The drone's fuselage is two thin shells that meet on the centre plane. At the very nose we need one piece inside them that joins both and holds the pitot tube.

Datum is the centre of the nose's front face. Outside the shells, the half width / depth below / height above are:
- 0 mm back: 5 / 5 / 5
- 2 mm back: 15 / 14 / 15
- 9 mm back: 29 / 26 / 30
- 27 mm back: 49 / 43 / 53

The shells are 1.2 mm thick, and a seam strap starts 19 mm back. The pitot is 7 mm in diameter, enters at the datum pointing 4° down toward its tip, reaches 30 mm inside and sticks out 78 mm. Two hoses leave its rear end. Allow for a 20 N knock at the tip. It will see rain and −10 to 40 °C. 120 a year.

The outside has to follow a doubly curved shell and the bore is tilted, so I sinter it from PA12: no tool, and the shape comes straight from the hull's lines. It is bonded in, with a small gap behind the nose for glue.

The plug ends 18 mm behind the nose face, just ahead of the strap. Its front is solid for about 5 mm. Behind that it is a cup with a rim about 2 mm thick, which gives a bonding face all round without a solid lump in the nose.

A 13 mm boss runs on through the cup round the 7.2 mm bore, leaving 2.9 mm of wall and about 16 mm of support for the tube. The middle of that support lies some 10 mm behind the nose face, so the knock makes 20 x 88 = 1,760 N mm about it. Spread as a couple over some 11 mm of the bore, that is 160 N at each end. With the knock's own 20 N shared between them it is about 170 N in front and 150 N behind, which the boss takes easily. The back is open, so the hoses run free and the powder falls out.

The model, in FreeCAD:

```python
"""Nose plug, in the aircraft's coordinates: x to the left, y aft, z up. The centre of the nose's front face is at (0, -644, 301)."""

import math
import FreeCAD as App
import Part
from FreeCAD import Vector

GLUE = 0.1  # bond line
BODY_ROWS = [  # y, half width, bottom, top, widest line, fullness above, fullness below
    (-644, 5, 296, 306, 301, 2, 2), (-642, 15, 287, 316, 301, 2, 2), (-635, 29, 275, 331, 302, 2, 2),
    (-617, 49, 258, 354, 305, 2, 2), (-580, 70, 239, 382, 311, 2.1, 2.1), (-520, 90, 222, 415, 320, 2.1, 2.2),
    (-440, 106, 208, 442, 330, 2.2, 2.3), (-340, 116, 199, 462, 341, 2.3, 2.4), (-200, 120, 194, 474, 348, 2.5, 2.6),
    (-60, 118, 195, 473, 351, 2.7, 2.6), (80, 113, 198, 459, 352, 2.8, 2.6), (240, 99, 210, 435, 348, 3, 2.6),
    (400, 82, 231, 417, 338, 2.7, 2.4), (560, 68, 252, 399, 330, 2.4, 2.2), (720, 59, 270, 391, 332, 2.3, 2.2),
    (880, 54, 285, 389, 339, 2.5, 2.3), (1064, 50, 304, 389, 347, 3, 2.8)]
WALL = 1.2
LEDGE = 2.8
NOSE_Y = BODY_ROWS[0][0]
CONE_END = 845
PITOT = App.Placement(Vector(0, NOSE_Y, 301), App.Rotation(Vector(1, 0, 0), 94))
PITOT_D = 7
PITOT_IN = 30


def steps(first, last, count):
    return [first + (last - first) * k / count for k in range(count + 1)]


def between(rows, at):
    """The row at that station, on a fair curve through the given rows."""
    def slope(j, i):
        spans = [(rows[m + 1][0] - rows[m][0], rows[m + 1][i] - rows[m][i]) for m in (j - 1, j) if 0 <= m < len(rows) - 1]
        if spans[0][1] * spans[-1][1] <= 0:
            return 0
        return sum(rise / run ** 2 for run, rise in spans) / sum(1 / run for run, _ in spans)

    k = min(max(sum(r[0] <= at for r in rows) - 1, 0), len(rows) - 2)
    a, b = rows[k], rows[k + 1]
    h = b[0] - a[0]
    t = (at - a[0]) / h
    return [(1 + 2 * t) * (1 - t) ** 2 * a[i] + t * t * (3 - 2 * t) * b[i] + h * t * (1 - t) * ((1 - t) * slope(k, i) - t * slope(k + 1, i)) for i in range(1, len(a))]


def post(d, x, y, z0, z1):
    return Part.makeCylinder(d / 2, z1 - z0, Vector(x, y, z0))


def hull_point(rows, y, angle):
    half, bottom, top, mid, above, below = between(rows, y)
    c, s = math.cos(math.radians(angle)), math.sin(math.radians(angle))
    high, n = (top - mid, above) if s > 0 else (mid - bottom, below)
    r = (abs(c) ** n + abs(s) ** n) ** (-1 / n)
    return Vector(half * r * c, y, mid + high * r * s)


def hull_normal(rows, y, angle):
    along = hull_point(rows, y + 0.1, angle) - hull_point(rows, y - 0.1, angle)
    return along.cross(hull_point(rows, y, angle + 0.1) - hull_point(rows, y, angle - 0.1)).normalize()


def hull_inside(rows, y, angle, inset):
    n = hull_normal(rows, y, angle)
    return hull_point(rows, y, angle) - Vector(n.x, 0, n.z) * (inset / (1 - n.y ** 2))


def fair_curve(points, rise):
    """The cubic spline through 13 points at equal parameter steps, leaving along rise and arriving against it."""
    poles = [points[0], points[0] + rise * (1 / 3)] + points[1:-1] + [points[-1] + rise * (1 / 3), points[-1]]
    for _ in range(40):  # settles on the poles that put the curve through the points
        for k in range(1, 12):
            a = 1 / 4 if k == 1 else 1 / 6
            c = 1 / 4 if k == 11 else 1 / 6
            poles[k + 1] = (points[k] - poles[k] * a - poles[k + 2] * c) * (1 / (1 - a - c))
    curve = Part.BSplineCurve()
    curve.buildFromPolesMultsKnots(poles, [4] + [1] * 11 + [4], steps(0, 12, 12), False, 3)
    return curve.toShape()


def hull_section(rows, y, inset=0):
    """The outline across y, so deep under the outer face."""
    edges = []
    for start in (0, 180):
        points = [hull_inside(rows, y, a, inset) for a in steps(start, start + 180, 12)]
        rise = Vector(0, 0, (points[6].z - points[0].z) * math.pi / 12)
        edges.append(fair_curve(points, rise))
    return Part.Wire(edges)


def hull(rows, stations, inset=0):
    return Part.makeLoft([hull_section(rows, y, inset) for y in stations], True, False, False, 8)


HULL_STATIONS = [NOSE_Y + r * r for r in steps(0, 15, 17)] + steps(NOSE_Y + 225, CONE_END + 40, 60)[1:]
ROOM_STATIONS = [NOSE_Y + WALL + GLUE] + HULL_STATIONS[2:]
PITOT_HOLE = post(PITOT_D + 2 * GLUE, 0, 0, -PITOT_IN, 5).transformed(PITOT.toMatrix())

part = hull(BODY_ROWS, ROOM_STATIONS[:10], WALL).translated(Vector(0, 3 * GLUE, 0))
part = part.common(Part.makeBox(300, 100, 300, Vector(-150, NOSE_Y + 18 - 100, 150)))
boss = post(13, 0, 0, -PITOT_IN, 0).transformed(PITOT.toMatrix())
part = part.cut(hull(BODY_ROWS, steps(NOSE_Y + 7, NOSE_Y + 19, 8), LEDGE + 0.5).cut(boss))
part = part.cut(PITOT_HOLE)

result = part
Part.show(result)
```
